This part holds a WR62 horn and its coaxial adapter at the end of a turning fixture. Datum: the centre of its front face, where the adapter's flange rests.

- Adapter and horn flanges: 33.3 mm square, 5 mm thick each, with M4 holes at 25.25 mm (x) by 24.28 mm (y). M4 x 20 screws pass through both.
- Adapter body: 20 mm (x) by 12 mm (y), reaching 38 mm back. It goes in from the front.
- On one y side it has a 6.4 mm socket, 30 mm behind the flange seat, standing 14 mm from the centre. A 9 mm plug is screwed on afterwards from the side.
- Behind: four rods with M4 threads, on 42 mm (x) by 30 mm (y). Their screws should be reachable with the horn in place.
- Load: 0.12 kg, turning at 5 rpm.
- Indoors; 30 a year.

The adapter enters from the front with a socket on its side, so the window is a cross: 26 × 18 mm for the body and 11 × 32 mm for the socket. The cross is symmetrical, so the adapter also fits the other way up.

The plug sets the greatest thickness. Its near edge is 25.5 mm behind the seat, and the block is 22 mm thick, which leaves 3.5 mm. That still holds M4 threads 12 mm deep for the flange screws, which use 10.

The rods' screws sit in 7.5 mm counterbores, 12 mm deep. Their edges lie 0.6 mm outside the square flange, so a key reaches them with the horn mounted. The outside, 58 × 48 mm, leaves 4 mm beside the counterbores.

It is milled from a block of 6061, which is light on the fixture. The window's 4.5 mm corners suit the cutter and leave about 2 mm of metal beside the flange threads.

CAD program (FreeCAD, mm):

```python
"""Antenna clamp. The origin is the centre of its rear face; z points to the front, so the brief's datum is at z = 22."""

import FreeCAD as App
import Part
from FreeCAD import Vector

SMA = 6.35  # 1/4-36 UNS, the thread of an SMA bulkhead
PITCH = {3: 0.5, 4: 0.7, 5: 0.8, 6: 1, SMA: 0.706, 8: 1.25, 10: 1.5, 12: 1.75, 16: 1.5, 24: 1.5}
CLEARANCE = {3: 3.4, 4: 4.5, 5: 5.5, 6: 6.6, 8: 9, 10: 11}
COUNTERBORE = {4: 7.5, 5: 9.5, 6: 11, 8: 14.5, 10: 17.5}
ROD_GRID = (42, 30)
CLAMP_W, CLAMP_H, CLAMP_T, CLAMP_SINK = 58, 48, 22, 12
WR62_HOLES = (25.25, 24.28)


def grid(along, across):
    return [Vector(x, y, 0) for x in (-along / 2, along / 2) for y in (-across / 2, across / 2)]


def raised(spots, by):
    return [at + Vector(0, 0, by) for at in spots]


HORN_BOLTS = grid(*WR62_HOLES)


def pad(length, width, radius, height):
    box = Part.makeBox(length, width, height, Vector(-length / 2, -width / 2, 0))
    return box.makeFillet(radius, [e for e in box.Edges if e.BoundBox.ZLength > height / 2])


def drilled(shape, spots, d, depth):
    return shape.cut([Part.makeCylinder(d / 2, depth, at) for at in raised(spots, -depth)])


def tapped(shape, spots, m, depth):
    """A blind thread; its core hole goes three pitches further."""
    shape = drilled(shape, spots, m, depth)
    return drilled(shape, spots, m - PITCH[m], depth + 3 * PITCH[m])


def cleared(shape, spots, m, thickness):
    """Clearance holes through what lies on the tapped face."""
    return drilled(shape, raised(spots, thickness), CLEARANCE[m], thickness)


def counterbored(shape, spots, m, thickness, sink):
    shape = cleared(shape, spots, m, thickness)
    return drilled(shape, raised(spots, thickness), COUNTERBORE[m], sink)


clamp = pad(CLAMP_W, CLAMP_H, 6, CLAMP_T)
for length, width in ((26, 18), (11, 32)):  # window for the adapter and its socket
    clamp = clamp.cut(pad(length, width, 4.5, CLAMP_T))
clamp = counterbored(clamp, grid(*ROD_GRID), 4, CLAMP_T, CLAMP_SINK)
clamp = tapped(clamp, raised(HORN_BOLTS, CLAMP_T), 4, 12)  # WR62 flange

result = clamp.removeSplitter()
Part.show(result)
```
